A sliding pin locks the ankle of a swimming foot. Distances run along its axis from the ankle's mid-plane.

On the far side a cheek guides it in a 12.00 mm bore, from 17.5 to 7.55 mm out. A 13 mm thick tongue has two blind 12.00 mm seats, open to the far side, with floors 0.5 mm beyond mid-plane. A 5 mm slot through the tongue joins them. The near cheek has a 6 mm hole. Beyond it sits a sprung button, tapped M3, whose inner end lies 16.4 mm out when locked.

Pushed 7.6 mm to the far side, the pin must free the tongue to swing from seat to seat. Locked, it holds 8.5 kN sideways between guide and seat, and walking must neither jam it nor drive it out. Nothing may stand out of the far cheek when locked. It works in salt water, greased; 1,200 a year.

All the load belongs on one stout piece, so the pin has a thick head and a thin neck. The head is 18 mm long: it fills the guide, reaches the seat's floor and ends flush outside. It is parallel and ground to 11.96 mm, because a taper would let walking wedge it in or push it out. Shear is 8,500 / 112 = 76 MPa. I estimate 280 MPa of bending, against 500 for cold-drawn 316.

The neck only carries the button's push. At 4.5 mm it passes the slot with 0.25 mm on each side, and has 0.75 mm all round in the near cheek, so the head can tilt a little under load without bending it. It ends in an M3 stud for the button.

An 8 mm hollow in the head's outer end saves weight and stops short of the shear plane. A 1.5 mm slot there holds the pin while the button is screwed on.

CAD program (FreeCAD, mm):

```python
"""Lock pin. Along z, from the head's slotted end to the stud."""

import math
import FreeCAD as App
import Part
from FreeCAD import Vector

SHORT_LEAD = 0.3  # where the bearing length counts
TONGUE_THICK = 13
FORK_FLATS = 28
PAD_HEIGHT = 3.5
PAD_X = -FORK_FLATS / 2 - PAD_HEIGHT
LOCK_D, LOCK_PLAY = 12, 0.04  # in the guide and in both seats
LOCK_DEPTH = 7  # of a seat
STROKE = LOCK_DEPTH + 0.6  # frees the tongue wherever it floats in the fork
NECK_D = 4.5
NECK_ROOT = 0.25
STUD_THREAD, STUD_LENGTH, STUD_RELIEF, STUD_RELIEF_D = 3, 6, 1.1, 2.3
DRIVER_SLOT = 1.5  # wide and deep
HEAD_HOLLOW_D, HEAD_HOLLOW = 8, 7.5  # saves weight
WELL_DEPTH = 5.2
WELL_X = FORK_FLATS / 2 - WELL_DEPTH
BUTTON_X = WELL_X + STROKE
LOCK_HEAD = LOCK_DEPTH - TONGUE_THICK / 2 - PAD_X  # this and the next along the pin, whose end is flush with the far cheek's outside
STUD_ROOT = BUTTON_X - PAD_X
CARBIDE_POINT = 140


def tan(degrees):
    return math.tan(math.radians(degrees))


def points(*pairs):
    """Points of the half section, from radius and height."""
    return [Vector(r, 0, z) for r, z in pairs]


head, neck, stud = (LOCK_D - LOCK_PLAY) / 2, NECK_D / 2, STUD_THREAD / 2
relief, hollow = STUD_RELIEF_D / 2, HEAD_HOLLOW_D / 2
end = STUD_ROOT + STUD_LENGTH
hollow_tip = HEAD_HOLLOW + hollow * tan(90 - CARBIDE_POINT / 2)

upper = points(
    (0, hollow_tip),
    (0, end),
    (stud - SHORT_LEAD, end),
    (stud, end - SHORT_LEAD),
    (stud, STUD_ROOT + STUD_RELIEF),
    (relief, STUD_ROOT + STUD_RELIEF),
    (relief, STUD_ROOT),
    (neck, STUD_ROOT),
    (neck, LOCK_HEAD + NECK_ROOT),
)
lower = points(
    (neck + NECK_ROOT, LOCK_HEAD),
    (head - SHORT_LEAD, LOCK_HEAD),
    (head, LOCK_HEAD - SHORT_LEAD),
    (head, SHORT_LEAD),
    (head - SHORT_LEAD, 0),
    (hollow, 0),
    (hollow, HEAD_HOLLOW),
    (0, hollow_tip),
)
bulge = NECK_ROOT * (1 - math.sqrt(0.5))
root = Part.Arc(upper[-1], Vector(neck + bulge, 0, LOCK_HEAD + bulge), lower[0]).toShape()
profile = Part.Wire(Part.makePolygon(upper).Edges + [root] + Part.makePolygon(lower).Edges)
pin = Part.Face(profile).revolve(Vector(0, 0, 0), Vector(0, 0, 1), 360)

slot = Part.makeBox(DRIVER_SLOT, 2 * LOCK_D, 2 * DRIVER_SLOT, Vector(-DRIVER_SLOT / 2, -LOCK_D, -DRIVER_SLOT))

result = pin.cut(slot)
Part.show(result)
```
